This is the positive pin of a miniature type K connector (ASTM E1684), 2.4 mm wide and 0.8 mm thick, fixed to a 1.3 mm conductor of the positive alloy. From the mouth of the mating connector, the pin enters 11 mm to a stop, through a slot 2.6 mm wide and 1 mm high. The conductor's end lies 0.3 mm outside the mouth, and its insulator begins 5 mm outside. A sprung contact in the connector presses on one flat with about 9 N. Unplugged, it hangs 0.25 mm below that flat, so the pin has to lift it. The pin must add no false voltage when its ends differ in temperature. The product has two such pins, 4,000 a year.

The standard fixes the section, and the signal fixes the alloy: KP strip, 0.8 mm thick, laser-cut to 2.4 mm wide. That leaves the length and the nose.

At 15 mm long, the blade has 11 mm in the connector and 4 mm outside. It laps the conductor by 3.7 mm for spot welds and stops 1 mm short of the insulator.

The nose is fully round in plan, so it finds the slot when offered up a little to one side. On the flat that meets the contact it is bevelled at 20°, which takes 0.25 mm off the tip. The tip thus arrives level with the hanging contact and lifts it along the slope. The tail has 0.4 mm corner radii.

CAD program (build123d, mm):

```python
"""Blade KP."""

from build123d import *

STRIP_T = 0.8
STRIP_W = {"KP": 2.4, "KN": 3.2}
BLADE_L = 15
STRIP_CORNER = 0.4
BEVEL_H, BEVEL_ANGLE = 0.25, 20  # on the side of the nose that lifts the contact
FROM_X = (Align.MIN, Align.CENTER)


def round_nosed(length, width):
    """A strip along x, its round nose at the origin."""
    with BuildSketch() as strip:
        with Locations((width / 2, 0)):
            Circle(width / 2)
            Rectangle(length - width / 2, width, align=FROM_X)
        fillet(strip.vertices().group_by(Axis.X)[-1], STRIP_CORNER)
    return strip.sketch


leg = "KP"

with BuildPart() as blade:
    extrude(round_nosed(BLADE_L, STRIP_W[leg]), STRIP_T)
    split(bisect_by=Plane.XY.offset(STRIP_T - BEVEL_H).rotated((0, -BEVEL_ANGLE, 0)), keep=Keep.BOTTOM)

result = blade.part
```
